The sun pinion of an 8:1 planetary reducer drives three planets and is driven by a hub. The fixed ring has 84 teeth. The planets have 35, module 0.4 at 20 degrees with a profile shift of +0.23, measure 14.9 mm over the tips and 9.5 mm in width, and circle at 9.7 mm radius. The hub offers a socket 4.2 mm long with twelve tooth-shaped grooves, 4.5 mm across inside and 5.4 mm at their floors, and 0.768 mm wide on a 4.8 mm circle; the planets begin 0.45 mm beyond it. There is no bearing at the free end. Torque is 1.27 N·m in steady running and 3.75 N·m at the peak, up to 5,000 rpm, in grease. Plan for 20,000 pieces a year.

An 84-tooth fixed ring gives 8:1 with a sun of 12 teeth. So few teeth make a thin core, and I shift the profile by +0.6 to thicken it to 4.28 mm. At the peak, 16T/πd³ is then 244 MPa of shear.

The flanks are the hardest-worked surface in the reducer, so the piece is 16MnCr5, case-hardened, with polished flanks.

The same teeth run the whole 14.4 mm and are hobbed in one pass. Over the first 4.2 mm they are topped to 5.42 mm and become the spline, a press in the hub's grooves of 0.02 mm over the tips and 0.006 to 0.01 mm between the flanks. The other 10.2 mm, 6 mm over the tips, covers the planets' full width.

Under load the sun twists, and its hub end would take more than its share of the force. The teeth therefore thin by 0.001 mm for every millimetre toward the hub. With no bearing at its tip, the sun can settle between the three planets.

The model, in build123d:

```python
"""Sun gear."""

from math import acos, cos, degrees, pi, radians, sin, tan
from build123d import *

PRESS = 0.02  # interference of the spline over its tips
LEAD_IN = 0.3
MODULE, PRESSURE_ANGLE = 0.4, 20
SUN_TEETH = 12
SUN_SHIFT = 0.6
SUN_TIP_D = 6
THINNING = 0.015  # off each tooth, for backlash
LEAD_RELIEF = 0.001  # the sun's teeth thin by this much a mm toward the hub, which makes up for its wind-up
DEDENDUM = 1.25
SUN_ROOT_D = MODULE * (SUN_TEETH + 2 * (SUN_SHIFT - DEDENDUM))
MOTOR_SHAFT_LENGTH = 30
HUB_Z = 3.5
HUB_LENGTH = 31.7
SHAFT_END_ROOM = 1  # beyond a motor shaft of nominal length
SPLINE_D = 5.4
SUN_WIDTH = 10.2
HUB_DEPTH = MOTOR_SHAFT_LENGTH + SHAFT_END_ROOM - HUB_Z
SPLINE_LENGTH = HUB_LENGTH - HUB_DEPTH
SUN_LENGTH = SPLINE_LENGTH + SUN_WIDTH
SUN_OUTSIDE = [(SPLINE_D + PRESS, 0, LEAD_IN), (SPLINE_D + PRESS, SPLINE_LENGTH), (SUN_TIP_D, SPLINE_LENGTH), (SUN_TIP_D, SUN_LENGTH, LEAD_IN)]


def polar(radius, angle):
    return radius * cos(radians(angle)), radius * sin(radians(angle))


def chamfered(corners):
    """The (radius, height) points of a turned outline, with its chamfers cut."""
    at = [Vector(corner[0] / 2, corner[1]) for corner in corners]
    points = []
    for k, corner in enumerate(corners):
        beside = (at[k - 1], at[(k + 1) % len(at)])
        points += [at[k] + (other - at[k]).normalized() * corner[2] for other in beside] if len(corner) > 2 else [at[k]]
    return [(point.X, point.Y) for point in points]


def half_section(outside, inside=None):
    """The sketch that is revolved about Z: what lies between two turned outlines, or between one and the axis."""
    inside = inside or [(0, outside[0][1]), (0, outside[-1][1])]
    with BuildSketch(Plane.XZ) as section:
        with BuildLine():
            Polyline(chamfered(outside + inside[::-1]), close=True)
        make_face()
    return section.sketch


def tooth_flanks(teeth, shift, thinning, root_d, tip_d, turned=0, steps=5):
    """For each tooth, points up one involute flank and down the other. The first tooth points along X, less 'turned'."""
    pressure = radians(PRESSURE_ANGLE)
    base = MODULE * teeth / 2 * cos(pressure)
    at_base = (pi / 2 + 2 * shift * tan(pressure) - thinning / MODULE) / teeth + tan(pressure) - pressure
    flank = []
    for step in range(steps + 1):
        radius = (root_d + (tip_d - root_d) * step / steps) / 2
        roll = acos(min(base / radius, 1))
        flank.append((radius, degrees(at_base - tan(roll) + roll)))
    middles = [360 * k / teeth - turned for k in range(teeth)]
    return [([polar(r, middle - a) for r, a in flank], [polar(r, middle + a) for r, a in flank[::-1]]) for middle in middles]


def crown(up, down, radius=None):
    """The arc that joins two flanks at their outer ends: about the axis, or of the radius given."""
    return RadiusArc(up[-1], down[0], -(radius or Vector(up[-1]).length))


def toothed(flanks, curve=Spline, crown_radius=None):
    """The sketch of a toothed outline."""
    with BuildSketch() as outline:
        with BuildLine():
            for (up, down), (following, _) in zip(flanks, flanks[1:] + flanks[:1]):
                curve(up)
                add(crown(up, down, crown_radius))
                curve(down)
                RadiusArc(down[-1], following[0], -Vector(up[0]).length)
        make_face()
    return outline.sketch


PAST_BLANK = 0.1
SUN_FLANKS = {z: tooth_flanks(SUN_TEETH, SUN_SHIFT, THINNING + LEAD_RELIEF * (SUN_LENGTH - z), SUN_ROOT_D, SUN_TIP_D + PAST_BLANK) for z in (0, SUN_LENGTH)}

with BuildPart() as sun:
    revolve(half_section(SUN_OUTSIDE), Axis.Z)
    loft([Plane.XY.offset(z) * toothed(flanks) for z, flanks in SUN_FLANKS.items()], ruled=True, mode=Mode.INTERSECT)

result = sun.part
```
